A mapping drone with a foam body lands on its belly in grass and stubble, and its nose takes the first knocks. This part shields the nose.

From the nose's tip, y aft and z up from the chord plane, the foam measures:

- half width 15 mm at y 5, 28 at y 15, 45 at y 35 and 59 at y 55;
- tip at z −10; at y 55 the centreline runs from z −39 to z +23.

Needs:

- It follows the foam closely and adds no step that catches grass.
- A cooling scoop opens in the top at y 58 and must stay free.
- Stones, stubble, sun, up to 40 °C.
- Keep it light.
- 2,000 a year.

The job is to keep stones and stubble off soft foam, so I want a thin, tough skin rather than a stiff part. Polycarbonate sheet, vacuum formed over a copy of the nose, gives that. It must be a black, UV-stabilised grade, as plain polycarbonate turns brittle in the sun.

The skin is drawn about 0.4 mm thick with a glue line of about 0.04 mm, a little under the program's nominal 0.5 and 0.05 mm because it scales the nose instead of offsetting it. So its rim makes only a small step. The foam behind carries the blow.

The cap ends in a plane at y 55, 3 mm ahead of the scoop. Up to there the nose only grows wider and higher, so the formed skin draws straight off its tool and slides straight onto the aircraft from the front. The rim is trimmed in one flat cut. There are no holes, lugs or screws: the whole inner face is glued.

CAD program (CadQuery, mm):

```python
"""Nose cap."""

import math
import cadquery as cq

GLUE = 0.05  # bond line
EDGE = 1.5  # half of the trailing edge
CHORDS = [1 - math.cos(math.pi * k / 24) for k in range(13)]
WING_TOP = (0, 0.21, 0.44, 0.65, 0.83, 0.96, 1, 0.9, 0.69, 0.47, 0.29, 0.13, 0)
WING_BOTTOM = (0, 0.27, 0.5, 0.68, 0.81, 0.9, 0.96, 1, 1, 0.95, 0.77, 0.45, 0)
BODY_TOP = (0, 0.13, 0.28, 0.47, 0.66, 0.83, 0.94, 1, 1, 0.91, 0.72, 0.42, 0)
BODY_BOTTOM = (0, 0.15, 0.31, 0.5, 0.7, 0.87, 0.97, 1, 1, 1, 0.95, 0.5, 0)
POD_RISE = (0, 0, 0, 0, 0, 0, 0, 0, 0, 0, 0.06, 0.4, 1)
ROOT = 225
POD_END, THRUST_LINE = 714, -8
DROOP, DROOP_TO = 10, 140
BODY_ROWS = [
    (0, 0, POD_END, 62, 65, 1, 34),
    (15, 5, POD_END, 62, 65, 1, 33.5),
    (28, 15, POD_END, 61, 65, 1, 31),
    (38, 26, POD_END, 60, 64, 1, 25),
    (45, 35, 713, 59, 64, 0.98, 12),
    (52, 45, 704, 58, 63, 0.95, 2),
    (65, 62, 686, 57, 62, 0.88, 0),
    (85, 88, 664, 54, 59, 0.76, 0),
    (110, 116, 646, 47, 49, 0.55, 0),
    (145, 143, 625, 37, 32, 0.24, 0),
    (185, 167, 606, 29, 20, 0.05, 0),
    (ROOT, 187, 604, 27, 16, 0, 0)]
NOSE_CAP_LENGTH, SKIN = 55, 0.5


def block(x0, x1, y0, y1, z0, z1):
    return cq.Workplane("XY", origin=(x0, y0, z0)).box(x1 - x0, y1 - y0, z1 - z0, centered=False)


def eased(rows, count):
    """Rows at even steps, on curves that pass through the given ones without overshooting them."""
    steps = [math.dist(a, b) for a, b in zip(rows, rows[1:])]
    rates = [[(v - u) / h for u, v in zip(a, b)] for a, b, h in zip(rows, rows[1:], steps)]
    slopes = [rates[0], *([2 * p * q / (p + q) if p * q > 0 else 0 for p, q in zip(a, b)] for a, b in zip(rates, rates[1:])), rates[-1]]
    out = []
    for i in range(count):
        s, k = i * sum(steps) / (count - 1), 0
        while k < len(steps) - 1 and s > steps[k]:
            s, k = s - steps[k], k + 1
        t, h = s / steps[k], steps[k]
        out.append([(1 + 2 * t) * (1 - t) ** 2 * a + t * (1 - t) ** 2 * h * p + t * t * (3 - 2 * t) * b + t * t * (t - 1) * h * q
                    for a, b, p, q in zip(rows[k], rows[k + 1], slopes[k], slopes[k + 1])])
    return out


def section_points(x, nose, tail, mean, above, below):
    """A section's points, from the trailing edge over the top, round the nose and back underneath."""
    side = lambda heights, way: [cq.Vector(x, nose + s * (tail - nose), mean(s) + way * (h + EDGE * s)) for s, h in zip(CHORDS, heights)]
    return side(above, 1)[::-1] + side(below, -1)[1:]


def body_points(x, nose, tail, crown, keel, share, pod):
    mean = lambda s: -DROOP * max(0, 1 - nose / DROOP_TO) * (1 - s) ** 6
    blend = lambda wing, body, high, rise: [high * (w + share * (b - w)) + rise * p for w, b, p in zip(wing, body, POD_RISE)]
    depth = pod - 2 * THRUST_LINE * math.tanh(pod / 10)
    return section_points(x, nose, tail, mean, blend(WING_TOP, BODY_TOP, crown, pod), blend(WING_BOTTOM, BODY_BOTTOM, keel, depth))


def foil(points):
    """The section through these points."""
    return cq.Wire.assembleEdges([
        cq.Edge.makeSpline(points, parameters=list(range(len(points)))),
        cq.Edge.makeLine(points[-1], points[0])])


rows = eased([(-r[0], *r[1:]) for r in BODY_ROWS[:0:-1]] + BODY_ROWS, 41)
body_skin = cq.Workplane(obj=cq.Solid.makeLoft([foil(body_points(*r)) for r in rows]))


def nose_form(grow, length):
    """The nose, swollen about the middle of the cap's rim."""
    half, high = 60, 30
    blunt = body_skin.intersect(block(-90, 90, -5, length + 8, -50, 50))
    sx, sy, sz = 1 + grow / half * 0.9, 1 + grow / NOSE_CAP_LENGTH * 0.9, 1 + grow / high * 0.9
    swell = cq.Matrix([[sx, 0, 0, 0], [0, sy, 0, NOSE_CAP_LENGTH * (1 - sy)], [0, 0, sz, -6 * (1 - sz)], [0, 0, 0, 1]])
    swollen = cq.Workplane(obj=blunt.solids().val().transformGeometry(swell))
    return swollen.intersect(block(-90, 90, -5, length, -50, 50))


cap = nose_form(GLUE + SKIN, NOSE_CAP_LENGTH).cut(nose_form(GLUE, NOSE_CAP_LENGTH + 1))

result = cap
```
